- Fills the gap between a robot's wrist and the inner ring of its side bearing, so that the ring can't creep toward the wrist.
- Datum: the wrist's side face. The ring's near side is 3.5 mm from it.
- A steel journal, 50 mm across, passes through and is screwed hard against the wrist's face. That contact must not be disturbed.
- The ring's shoulder is 55 mm across; the bearing's outer ring stands still while the rest turns.
- Side load: small, only what slips past the ring's press fit.
- 300 a year.

The journal has to seat on the wrist, not on this ring. So I make the ring 3.4 mm long for a gap of 3.5: the 0.1 mm of play keeps it out of the clamped joint, and still stops the bearing almost at once if it creeps.

The outside is 55 mm, level with the inner ring's shoulder, so it never rubs on the part that stands still. The bore is 50.2 mm, an easy slide over the journal, with 0.3 mm chamfers at both ends.

With so little load, 6061 aluminium is enough. It is turned from tube, which saves drilling out the middle.

The model, in build123d:

```python
"""Bearing spacer. z = 0 is its end at the bearing's inner ring; the wrist's side face lies at z = 3.5."""

from build123d import *

WAYS = {"+X": Vector(1, 0, 0), "-X": Vector(-1, 0, 0), "+Y": Vector(0, 1, 0), "-Y": Vector(0, -1, 0), "+Z": Vector(0, 0, 1), "-Z": Vector(0, 0, -1)}
BEARING, BEARING_X = (50, 65, 7), -45.5  # 6810: bore, outside and width; then the place of its far side, from the wrist's middle
BOSS_X = 35
LAND_D = 55


def level(axis, at):
    """The sketch plane across an axis. Its coordinates are (y, z), (x, z) or (x, y)."""
    return {"X": Plane.YZ.offset(at), "Y": Plane.XZ.offset(-at), "Z": Plane.XY.offset(at)}[axis[-1]]


def on(axis, at, points):
    return [level(axis, at).from_local_coords((*p, 0)) for p in points]


def outline(corners):
    """A polygon; a third number rounds that corner."""
    with BuildSketch() as sketch:
        Polygon(*[c[:2] for c in corners], align=None)
        for corner in corners:
            if len(corner) > 2 and corner[2]:
                fillet(sketch.vertices().sort_by_distance((*corner[:2], 0))[0], corner[2])
    return sketch.sketch


def spin(axis, corners, centre=(0, 0), mode=Mode.ADD):
    """Revolves corners (radius, place along the axis) about an axis through centre."""
    origin, along = on(axis, 0, [centre])[0], WAYS["+" + axis]
    radial = Vector(0, 0, -1) if axis != "Z" else Vector(-1, 0, 0)
    return revolve(Plane(origin, radial, radial.cross(along)) * outline(corners), Axis(origin, along), mode=mode)


SPACER_L = -BOSS_X - BEARING_X - BEARING[2]


def spacer_profile():
    bore, length = BEARING[0] / 2 + 0.1, SPACER_L - 0.1
    return [(LAND_D / 2, length), (LAND_D / 2, 0)], [(bore + 0.3, length), (bore, length - 0.3), (bore, 0.3), (bore + 0.3, 0)]


outside, bore = spacer_profile()
with BuildPart() as part:
    spin("Z", outside + bore[::-1])

result = part.part
```
